At the rear of a small wooden drawer, this board ties two side walls together, 165.6 mm apart and 71.6 mm high, and stops 2 kg of powder boxes when the drawer is pushed home. It stands on the drawer's floor with 73 mm up to the shelf overhead, and its middle plane lies 6 mm in from the rear ends of the sides, which it must not pass. Pegs of 2 mm enter that plane by 8 mm: through each side at 12 and 59.8 mm above the floor, and up through the floor at 44.4 mm either side of the middle. The wood swells 1.1 percent a year across its grain; 300 are made a year.

The sides swell in height, and the back should do the same, or the glued corners would be strained. Its grain therefore runs from side to side, and it is the sides' full 71.6 mm high. That leaves 1.4 mm under the shelf, enough for about 0.8 mm of swelling.

Sawn cedar, 6 mm thick, is light and leaves 2 mm of wood on each side of a peg. It also ends 3 mm short of the sides' rear ends, so those have wood behind the pegs. There is no rebate or groove to cut: glue and six pegs hold the board. Their 2.05 mm holes are drilled through the assembled joint, 9 mm into this piece, so that a peg cannot strike bottom before it is flush.

The part in CadQuery (millimetres):

```python
"""Middle drawer back."""

import cadquery as cq

MID_H, MID_W = 79, 179  # openings
PEG_L = 14
PEG_HOLE = 2.05
HOLE_EXTRA = 1
PLAY = 0.7  # at each side
SWELL, SCATTER = 0.011, 0.35  # room above solid wood: a year's movement across the grain, and the scatter of making
BOX_DROP = 0.2  # the sawn sides and back stand lower than the front
WALL = 6  # the box behind each front; its bottom is as thick as its walls
PEG_EDGE = 12


def headroom(opening):
    return round(SWELL * opening + SCATTER, 1)


width = MID_W - 2 * PLAY
height = MID_H - headroom(MID_H)
box = height - BOX_DROP
boards = 2
rows = (WALL + PEG_EDGE, height - PEG_EDGE)

# Each peg passes through a side or a bottom board before it ends in the back
hole_depth = PEG_L + HOLE_EXTRA - WALL
floor_pegs = [((i + 0.5) * width / boards - width / 2, 0) for i in range(boards)]
side_pegs = [(0, z - WALL) for z in rows]

back = (
    cq.Workplane("XY")
    .box(width - 2 * WALL, WALL, box - WALL, centered=(True, True, False))
    .faces("<Z").workplane(origin=(0, 0, 0))
    .pushPoints(floor_pegs)
    .hole(PEG_HOLE, hole_depth)
)
for side in ("<X", ">X"):
    back = (
        back.faces(side).workplane(origin=(0, 0, 0))
        .pushPoints(side_pegs)
        .hole(PEG_HOLE, hole_depth)
    )

result = back
```
